A pair of these blocks holds a mould's core plate above its clamping plate, so that ejector plates can move between them. Zero is the block's centre, seen from above; y runs along it.

- Core plate: 270 mm long. Its side edge is 27 mm outside zero.
- Ejector plates: their edge runs 29 mm inside zero and must not rub. With their stops they stack 50 mm high, and must rise at least 35 mm.
- Height: 100 mm at most.
- The block must close the 33 mm guide pillar counterbores in the core plate, at x = 0, y = ±108 (one at -106).
- M14 screws pass through at (0, ±70), and 20 f7 locating sleeves at (0, ±38).
- Clamp force: 500 kN on each block. Both must be equally high.
- Oiled steel surroundings; 400 blocks a year.

Height sets the ejector stroke: 90 mm less the 50 mm stack gives 40 mm. The block is 54 mm wide, flush with the core plate outside and 2 mm clear of the ejector plates inside. At 270 mm long it closes both pillar counterbores on its side.

After chamfers, holes and those counterbores, about 11,000 mm² bears on the core plate, so 500 kN gives 45 MPa. Plain C45 carries that without hardening.

It is milled from bar and drilled. The sleeve holes are reamed to 20 H7, because the sleeves locate the plates; the screw holes are 15.5 mm, so the screws only clamp. Top and bottom are ground together with the second block to ±0.01 mm, which keeps the core plate level. The hole pattern is symmetrical, so one block fits either side.

The model, in FreeCAD:

```python
"""Spacer block."""

import FreeCAD as App
import Part
from FreeCAD import Vector

BASE = 270
SPACER_W, SPACER_H = 54, 90
EDGE, CORNER, MOUTH = 1, 1.5, 0.5  # chamfers of edges, corners and small holes
SLEEVE_D = 20
SLEEVE_PITCH = 76
MAIN_SCREW_CLEAR = 15.5
MAIN_PITCH = 140
SPACER_HOLES = [(0, -MAIN_PITCH / 2), (0, MAIN_PITCH / 2)]
SPACER_BORES = [(0, -SLEEVE_PITCH / 2), (0, SLEEVE_PITCH / 2)]


def from_above(points, z):
    return [Vector(x, y, z) for x, y in points]


def chamfered_hole(d, top, depth):
    down = Vector(0, 0, -1)
    mouth = d / 2 + MOUTH
    hole = Part.makeCylinder(d / 2, depth, top, down)
    return hole.fuse(Part.makeCone(mouth, 0, mouth, top, down))


def slab(width, thickness):
    """A plate of the base's length on z = 0, chamfered all round."""
    plate = Part.makeBox(width, BASE, thickness, Vector(-width / 2, -BASE / 2, 0))
    corners = [e for e in plate.Edges if e.BoundBox.ZLength > 0.01]
    plate = plate.makeChamfer(CORNER, corners)
    rims = [e for e in plate.Edges if e.BoundBox.ZLength < 0.01]
    return plate.makeChamfer(EDGE, rims)


block = slab(SPACER_H, SPACER_W)
block.Placement = App.Placement(
    Vector(-SPACER_W / 2, 0, SPACER_H / 2), App.Rotation(Vector(0, 1, 0), 90)
)
through = SPACER_H + 1
holes = [chamfered_hole(MAIN_SCREW_CLEAR, p, through) for p in from_above(SPACER_HOLES, SPACER_H)]
holes += [chamfered_hole(SLEEVE_D, p, through) for p in from_above(SPACER_BORES, SPACER_H)]
for hole in holes:
    block = block.cut(hole)

result = block
Part.show(result)
```
